Design the fixed axle for a load wheel of a driverless warehouse truck; 400 are needed a year. All distances run outward from the face of the truck's leg.

- The leg is 30 mm thick. A 40 mm hole in its rear 15 mm centres the axle; the front 15 mm has a 41 mm hole.
- Six M10 x 45 screws come through the leg from behind, on a 90 mm circle, at 0° (level), ±35° and opposite.
- The wheel's hub holds two ball bearings, 50 x 90 x 20, at 25 to 45 and 77 to 97 mm. A spacer parts their inner rings, which are pressed on.
- A self-locking shaft nut, M45 x 1.5 and 10 mm thick, clamps the rings from outside.
- The tyre's middle is at 55 mm and carries 24 kN upward.
- The wheel runs close to a dusty floor.

This is a short cantilever with two press fits, so I turn it in one piece from 42CrMo4. Both bearing seats and the thread are cut in one chucking, which keeps the nut's face square to the rings.

The inner ring bears on a 60 mm shoulder, 25 mm from the leg. Bending there is 24 kN × 30 mm = 0.72 kNm, or 59 MPa on the 50 mm journal. The journal is 50.01 mm, for a light press.

A flange of 110 x 16 mm spreads the load on the leg. It is tapped right through, and the screws find 15 mm of thread. Tipping about the flange's edge pulls the most loaded screw with about 5 kN, which an M10 holds easily.

The pilot is 39.8 mm and 29 mm long, so it reaches through the loose front hole into the one that centres it. Behind the M45 thread an undercut of 42 mm lets the tool run out; it lies at the outer bearing's end, where the wheel load no longer bends the axle.

The model, in CadQuery:

```python
"""Stub axle. z runs outward from the tyre's inner side; the leg's face is at z = -5."""

import math
import cadquery as cq

LEG_Y = 520
LEG_T = 15
WHEEL_Y = 540
AXLE_PILOT, AXLE_FLANGE, AXLE_FLANGE_T, AXLE_BOLT_R, AXLE_BOLT_ANGLES = 40, 110, 16, 45, (-35, 0, 35)
BEARING_BORE = 50
BEARING_W = 20
BEARING_AT = (20, 72)
AXLE_THREAD, AXLE_NUT_T = 45, 10
FLANGE_T = 15
PLAY = 0.2


def ring(radius, count, start=0):
    angles = [math.radians(start + 360 * k / count) for k in range(count)]
    return [(radius * math.cos(a), radius * math.sin(a)) for a in angles]


def turned(profile):
    """Revolves corners (diameter, z) about Z."""
    return cq.Workplane("XZ").polyline([(d / 2, z) for d, z in profile]).close().revolve(360, (0, 0), (0, 1))


AXLE_BOLTS = [p for angle in AXLE_BOLT_ANGLES for p in ring(AXLE_BOLT_R, 2, angle)]
AXLE_SEAT = LEG_Y + LEG_T - WHEEL_Y
AXLE_NUT_Z = BEARING_AT[1] + BEARING_W

pilot_end, flange, tip = AXLE_SEAT - LEG_T - FLANGE_T + 1, AXLE_SEAT + AXLE_FLANGE_T, AXLE_NUT_Z + AXLE_NUT_T + 4
pilot, journal = AXLE_PILOT - PLAY, BEARING_BORE + 0.01  # k5
axle = turned([
    (0, pilot_end), (pilot - 2, pilot_end), (pilot, pilot_end + 1), (pilot, AXLE_SEAT), (AXLE_FLANGE, AXLE_SEAT), (AXLE_FLANGE, flange),
    (60, flange), (60, BEARING_AT[0]), (journal, BEARING_AT[0]), (journal, AXLE_NUT_Z - 2), (journal - 2, AXLE_NUT_Z - 1),
    (AXLE_THREAD - 3, AXLE_NUT_Z - 1), (AXLE_THREAD - 3, AXLE_NUT_Z + 2),
    (AXLE_THREAD, AXLE_NUT_Z + 2), (AXLE_THREAD, tip - 1.5), (AXLE_THREAD - 3, tip), (0, tip),
])
axle = axle.edges(cq.selectors.BoxSelector((-31, -31, flange - 1), (31, 31, flange + 1), boundingbox=True)).fillet(2)
bolt_holes = cq.Workplane("XY", origin=(0, 0, AXLE_SEAT)).pushPoints(AXLE_BOLTS).circle(10 / 2).extrude(AXLE_FLANGE_T)

result = axle.cut(bolt_holes)
```
